This stem carries a square cradle on a stepper motor, through a 33 mm hole in a lid. Heights are from the stem's lower face. A steel flange hub is screwed to that face by four M3x8 screws on a 16 mm circle, on the axes, with 2 mm of flange; it transmits up to 0.28 N m. The motor's 5 mm shaft passes the hub and ends 9 mm up, give or take 1 mm, as the hub is set along it. The cradle's underside lies 13 mm up; its floor is 5.4 mm thick and has a 12 mm hole crossed by two slots, 17 x 3 mm, on the diagonals. A sensor disk fits from below with four ribs 2.8 mm wide and 4 mm high, on the diagonals, between radii of 11.4 and 14.9 mm. Cradle and disk must keep their angle to the stem. Ten are needed yearly.

The stem must run true on the shaft but take its torque from the hub. It is a PETG print of 30 mm diameter, 1.5 mm clear of the lid's hole all round.

A 5.1 mm bore centres it on the shaft tip. It is printed upright, and the bore is drilled afterwards, because a printed hole would not hold that fit. The bore is 11 mm deep, so the shaft does not touch its end when the hub is moved.

Four heat-set inserts take the hub's screws. At 0.28 N m each carries 0.28 / (4 x 0.008) = 9 N.

On top a spigot with crossed ribs, 0.2 mm under the cradle's opening, keys the cradle. It is 5.2 mm high and ends just below the cradle's floor. Four recesses in the lower rim, 3 mm wide and 4.5 mm high, key the disk. Both neighbours are glued; the ribs give the angle and carry the torque.

CAD program (CadQuery, mm):

```python
"""Cradle stem."""

import cadquery as cq

M3_INSERT = (4, 6)
SLIP = 0.2
CRADLE_Z = 6
STEM_D = 30
STEM_BORE = (5.1, 11)
SPIGOT_D, SPIGOT_HEIGHT, RIB_WIDTH, RIB_SPAN = 12, 5.2, 3, 17
RIB_HEIGHT, FLUTE_DEPTH = 4, 4
HUB_Z = -7
HUB_CIRCLE = 16


def ribbed_spigot(grow):
    spigot = cq.Sketch().circle((SPIGOT_D + grow) / 2)
    for turn in (45, 135):
        spigot = spigot.rect(RIB_SPAN + grow, RIB_WIDTH + grow, angle=turn)
    return spigot.clean()


high = CRADLE_Z - HUB_Z
stem = (
    cq.Workplane("XY")
    .circle(STEM_D / 2)
    .extrude(high)
    .faces("<Z")
    .edges()
    .chamfer(0.5)
)
spigot = (
    cq.Workplane("XY", origin=(0, 0, high))
    .placeSketch(ribbed_spigot(-SLIP))
    .extrude(SPIGOT_HEIGHT)
)
stem = stem.union(spigot).faces(">Z").edges().chamfer(0.5)

# recesses for the disk's ribs
flutes = (
    cq.Workplane("XY")
    .polarArray(STEM_D / 2, 45, 360, 4)
    .rect(2 * FLUTE_DEPTH, RIB_WIDTH)
    .extrude(RIB_HEIGHT + 0.5)
)
stem = stem.cut(flutes)

# the tip of the NEMA 17 motor's 5 mm shaft centres it; the hub drives it through four inserts
stem = (
    stem.faces("<Z")
    .workplane(origin=(0, 0, 0))
    .cskHole(STEM_BORE[0], STEM_BORE[0] + 1, 90, depth=STEM_BORE[1])
    .faces("<Z")
    .workplane(origin=(0, 0, 0))
    .polarArray(HUB_CIRCLE / 2, 0, 360, 4)
    .hole(M3_INSERT[0], M3_INSERT[1] + 1.5)
)

result = stem
```
